- Holds an M12 x 1 proximity switch that reports the end of a machine axis.
- Datum: the front face of a steel stop block, on its middle line. The plate lies on the block's flat top, which is 40 mm long and 80 mm wide.
- Threads in that top: two M4, 7 mm behind the front face and 17 mm to each side.
- Also on it: two screw heads, 16 mm across, 20 mm behind the face and 29 mm to each side.
- Switch: upright, 76 mm in front of the face on the middle line, adjustable in height, with a lock nut 18 mm across flats.
- Under the plate a shock absorber comes to within 1 mm of the top's level.
- Load: a 28 g switch and the jolts of the stop. Indoors, oily.
- 120 a year.

The absorber leaves only 1 mm below the level of the block's top, so the carrier must be flat underneath. A plain plate does it, laser-cut from 4.76 mm S235, tumbled and zinc plated.

The M12 x 1 thread is cut straight into the plate. It gives nearly five turns, so the switch screws up or down to its sensing distance and one lock nut holds it. The arm is 26 mm wide, which leaves 7 mm of steel on each side of the thread and a full seat for the nut.

Over the block the plate widens to 46 mm to take the two M4 screws in 4.5 mm holes. It ends 13 mm behind the face, and its rounded corners pass the two large screw heads with about 3 mm to spare. The stop's own screws can be tightened with the plate in place.

CAD program (OpenSCAD, mm):

```openscad
// Switch plate. x runs back from the stop block's front face, y across from its middle line; z = 0 is the block's top.

$fn = 96;
eps = 0.01;

PLATE_5 = 4.76;
OVERRUN = 5;
X_ABSORBER = [33, 108, 50, 10];  // the shock absorber's thread, body, stroke and button
ABSORBER_NUT = [38, 7];  // its lock nut: across flats and height
X_ABSORBER_REACH = X_ABSORBER[2] + X_ABSORBER[3] + ABSORBER_NUT[1];
CLEAR_4 = 4.5;

X_SWITCH_AT = -X_ABSORBER_REACH - OVERRUN - 4;  // at the end of its travel the moving part of the axis reaches 4 past the switch's middle
SWITCH_PLATE_SCREWS = [for (y = around(34)) [7, y]];

tip = X_SWITCH_AT - 12;


function around(size) = [-size / 2, size / 2];

function xy(c) = [c[0], c[1]];

function unit(v) = v / norm(v);

// The arc of radius r that rounds corner p between its neighbours a and b.
function arc(a, p, b, r) =
    let (
        u = unit(a - p),
        v = unit(b - p),
        angle = acos(u * v),
        centre = p + unit(u + v) * r / sin(angle / 2),
        start = p + u * r / tan(angle / 2) - centre,
        from = atan2(start[1], start[0]),
        sweep = sign(cross(v, u)) * (180 - angle),
        steps = ceil($fn * abs(sweep) / 360)
    )
    [for (i = [0:steps]) centre + r * [cos(from + sweep * i / steps), sin(from + sweep * i / steps)]];

// A flat shape through its corners; the third number rounds that corner.
module outline(corners) {
    n = len(corners);
    polygon([
        for (i = [0:n - 1])
            each arc(xy(corners[(i + n - 1) % n]), xy(corners[i]), xy(corners[(i + 1) % n]), corners[i][2])
    ]);
}

module holes(d, points, depth) {
    for (p = points)
        translate([p[0], p[1], -eps])
            cylinder(d = d, h = depth + 2 * eps);
}


difference() {
    linear_extrude(PLATE_5)
        outline([
            [13, 23, 4], [-10, 23, 4], [-30, 13, 6], [tip, 13, 6],
            [tip, -13, 6], [-30, -13, 6], [-10, -23, 4], [13, -23, 4]
        ]);
    holes(12, [[X_SWITCH_AT, 0]], PLATE_5);  // M12 x 1
    holes(CLEAR_4, SWITCH_PLATE_SCREWS, PLATE_5);
}
```
